In a triangular deck, two channel beams meet at each corner. They are clamped there by their upper flanges only. This part ties them together behind the corner, so that their lower flanges cannot swing.

Datum: the deck's centre; x toward the corner, y across.

- The beams' flanges are 4 mm thick and their outer faces 100 mm apart in height. They lie 283 to 328 mm from the centre, along sides that face 60 degrees to either side of x.
- M8 holes in both flanges, at (219, ±220).
- The payload's frame passes 12 mm above the beams, and nothing may touch it.
- Load: 3.4 kN, push or pull, at each flange.
- 120 a year, indoors.

To hold both flanges of both beams, the brace is a channel whose own flanges lap over and under them. Inside it measures 100 mm, so it slides on from within the triangle and needs no brackets.

It is 3 mm S235, cut by laser and folded twice. Above the beams there is room for 12 mm; the lap takes 3 and a low button head another 4.4. A flange is 40 mm wide with its bend, but the bend ends with the web. At the holes, farther out, it is 34 mm wide, and beside a 9 mm hole 25 x 3 mm is left. There 3.4 kN gives 45 MPa.

The web is 340 mm long and stops about 17 mm short of the beams' inner edges. Only the flanges run on, and their ends are cut parallel to the beams, 5 mm inside the outer faces, so that no corner sticks out of the deck. The web has a window of 40 x 46 mm.

CAD program (build123d, mm):

```python
"""Deck brace. The origin is the middle of the web's face toward the corner, 242 from the deck's centre and halfway up the beams;
here x runs across the deck, y up, and z toward the deck's centre."""

from math import cos, radians, sin
from build123d import *

SIN30, COS30 = 0.5, cos(radians(30))
CLEAR = {3: 3.4, 4: 4.5, 5: 5.5, 6: 6.6, 8: 9, 10: 10.5, 12: 13.5, 16: 17.5}
BRACE_T = 3
BEAM_R = 328
BEAM_H = 100
BEAM_BOLT_R = 300
BRACE_R, BRACE_FLANGE, BRACE_HALF, BRACE_BOLT, BRACE_WINDOW = 242, 40, 170, 80, (40, 46, 4)


def outline(*corners):
    """A polygon; a third number rounds that corner."""
    with BuildSketch(mode=Mode.PRIVATE) as shape:
        Polygon(*[corner[:2] for corner in corners], align=None)
        for corner in corners:
            if len(corner) == 3:
                fillet(shape.vertices().sort_by_distance((*corner[:2], 0))[0], corner[2])
    return shape.sketch


def about_y(*half):
    return [*half, *[(-x, y, *r) for x, y, *r in reversed(half)]]


def bend(a, b, angle, thickness):
    """Adds a bend of one thickness inner radius along the sheet's edge from a to b, the sheet being on the right.
    Returns the flange's plane: x runs along the edge, y away from the bend."""
    a, b, up, turn = Vector(*a), Vector(*b), Vector(0, 0, 1), radians(angle)
    along = (b - a).normalized()
    out, centre = up.cross(along), 2 * thickness if angle > 0 else -thickness
    edge = Face(Wire.make_polygon([a, b, b + up * thickness, a + up * thickness]))
    revolve(edge, Axis(a + up * centre, along if angle > 0 else -along), abs(angle))
    root = a - along * a.dot(along) + out * (centre * sin(turn)) + up * (centre * (1 - cos(turn)))
    return Plane(root, along, up * cos(turn) - out * sin(turn))


def holes(places, d):
    """Round holes in the sketch that is being drawn."""
    with Locations(*places):
        Circle(d / 2, mode=Mode.SUBTRACT)


def beside(r, along):
    """The brief's x and y of a point by the beam on the +y side: r from the deck's centre, and this far along from the beam's middle toward the corner."""
    return r * SIN30 + along * COS30, r * COS30 - along * SIN30


def on_side(r, x):
    """The point at the brief's x on a line that is parallel to that beam and lies r from the deck's centre."""
    return x, (r - x * SIN30) / COS30


t, flat, root = BRACE_T, BEAM_H / 2 - BRACE_T, BRACE_R - 2 * BRACE_T
bolt = beside(BEAM_BOLT_R, BRACE_BOLT)
with BuildPart() as brace:
    with BuildSketch():
        Rectangle(2 * BRACE_HALF, 2 * flat)
        RectangleRounded(*BRACE_WINDOW, mode=Mode.SUBTRACT)
    extrude(amount=t)
    for way in (1, -1):
        with BuildSketch(bend((-way * BRACE_HALF, way * flat), (way * BRACE_HALF, way * flat), 90, t)):  # its ends lap over and under the beams
            ends = [(on_side(BEAM_R - 5, x)[1], root - x, 2) for x in (root, BRACE_R - BRACE_FLANGE)]
            add(outline(*about_y(*ends)))
            holes([(side * bolt[1], root - bolt[0]) for side in (1, -1)], CLEAR[8])
        extrude(amount=t)

result = brace.part
```
